In a hybrid solar inverter, a mains filter choke stands on the output board; this part lies between the two, holds the choke's four pins to the board's hole pattern and keeps the turns, at 230 V and 69.6 A, off the board's copper. From the choke's centre, the copper pins are 5 mm in diameter at x ±35.35, y ±16.48, and are soldered into 5.3 mm board holes; the two windings rest on this part over x ±17, with flat undersides from 20.2 to 30.3 mm on either side of y = 0, and a capacitor leaves 41.5 mm free toward +x. The part sits in a sealed case that hangs in outdoor air up to 40 °C, has to stand the heat of soldering the pins, and is needed 20,000 times a year.

The part is a flat insulator with four accurate holes, so I cut it from 1.5 mm aramid board. Aramid doesn't melt when the pins beside it are soldered, as many moulded plastics would. At 20,000 a year a hardened compound die makes outline and holes in one stroke, true to about 0.05 mm. A steel-rule die is cheaper, but places holes only to about ±0.25 mm, and the pins have just 0.15 mm to spare.

- **Width 80:** this leaves 40 − 35.35 − 2.65 = 2 mm of board outside each hole, and 1.5 mm of air to the capacitor.
- **Length 62:** the flat undersides of the windings reach 30.3 mm from the middle and the board reaches 31. Further out the turns curve upward, away from the copper.
- **Holes 5.3:** each pin has 0.15 mm all round. That is the same as in the output board, so pins held by this part also find the holes below.

The corners have a radius of 10.

CAD program (OpenSCAD, mm):

```openscad
// Filter base. Holds the choke's pins to their pattern, and keeps its turns off the board's copper.

$fn = 96;

function polar(radius, angle) = [radius * cos(angle), radius * sin(angle)];

FILTER_CORE = [63, 38, 25];
FILTER_BUILD = 5;
FILTER_BASE = [80, 62, 10];  // width, length, corner
FILTER_BASE_T = 1.5;
FILTER_PIN_D = 5;
FILTER_PIN_HOLE = 5.3;
FILTER_PINS = [for (angle = [25, 155, 205, 335])
    polar(FILTER_CORE[0] / 2 + FILTER_BUILD + FILTER_PIN_D / 2, angle)];
eps = 0.01;

module rectangle_rounded(width, length, corner) {
    offset(r = corner)
        square([width - 2 * corner, length - 2 * corner], center = true);
}

module drill(points, d, top, depth) {
    for (p = points)
        translate([p[0], p[1], top - depth - eps])
            cylinder(d = d, h = depth + 2 * eps);
}

difference() {
    linear_extrude(FILTER_BASE_T)
        rectangle_rounded(FILTER_BASE[0], FILTER_BASE[1], FILTER_BASE[2]);
    drill(FILTER_PINS, FILTER_PIN_HOLE, FILTER_BASE_T, FILTER_BASE_T);
}
```
